- Keeps a small air throttle's needle where the user has set it, against the shaking of a fast robot arm.
- Runs on the needle's M2.5 x 0.35 thread and tightens on the flat outer end of a housing with a hexagon 4.5 mm across flats.
- With the needle shut, 2.1 mm of thread stands above that end, followed by a plain end, 1.8 mm across, with a screwdriver slot, which must stay in reach.
- The user loosens it with a small spanner, in room air.
- 20,000 a year.

At 1.5 mm thick, the nut has full thread even with the needle shut, and the slotted end still stands clear. That is 1.5 / 0.35, or about four turns of thread, which is enough for a nut that only holds a setting.

It is 4.0 mm across flats, smaller than the housing's hexagon, so one spanner can hold the housing while another turns the nut.

I drill, tap, chamfer and part it from brass hexagon bar, so the flats come with the stock, and nickel plate it. The corners are turned off on both faces, and the outer end of the thread is countersunk to 2.8 mm.

The part in CadQuery (millimetres):

```python
"""Locknut."""

from math import cos, pi, radians, tan
import cadquery as cq

NEEDLE_THREAD = (2.5, 0.35)
NUT_AF, NUT_T, NUT_SINK = 4.0, 1.5, 2.8
HEX_ANGLE, HEX_UNDER = 30, 0.1  # corners are turned off, to a face this much under the flats


def hex_chamfer(across_flats):
    """The cone that breaks a hexagon's corners: its small and large diameter, and its height."""
    land, over = across_flats - HEX_UNDER, across_flats / cos(pi / 6) + HEX_UNDER
    return land, over, (over - land) / 2 * tan(radians(HEX_ANGLE))


def half_section(points):
    """The section of a round piece about z, from (diameter, z) corners."""
    return cq.Workplane("XZ").polyline([(d / 2, z) for d, z in points]).close()


def hexagon(across_flats, height):
    """A hexagon on z = 0 with its corners turned off on both faces."""
    land, over, drop = hex_chamfer(across_flats)
    turned = half_section(
        [(0, 0), (land, 0), (over, drop), (over, height - drop), (land, height), (0, height)]
    ).revolve(360, (0, 0, 0), (0, 1, 0))
    return cq.Workplane("XY").polygon(6, across_flats / cos(pi / 6)).extrude(height).intersect(turned)


result = (
    hexagon(NUT_AF, NUT_T)
    .faces(">Z")
    .workplane(origin=(0, 0, NUT_T))
    .cskHole(NEEDLE_THREAD[0], NUT_SINK, 90)
)
```
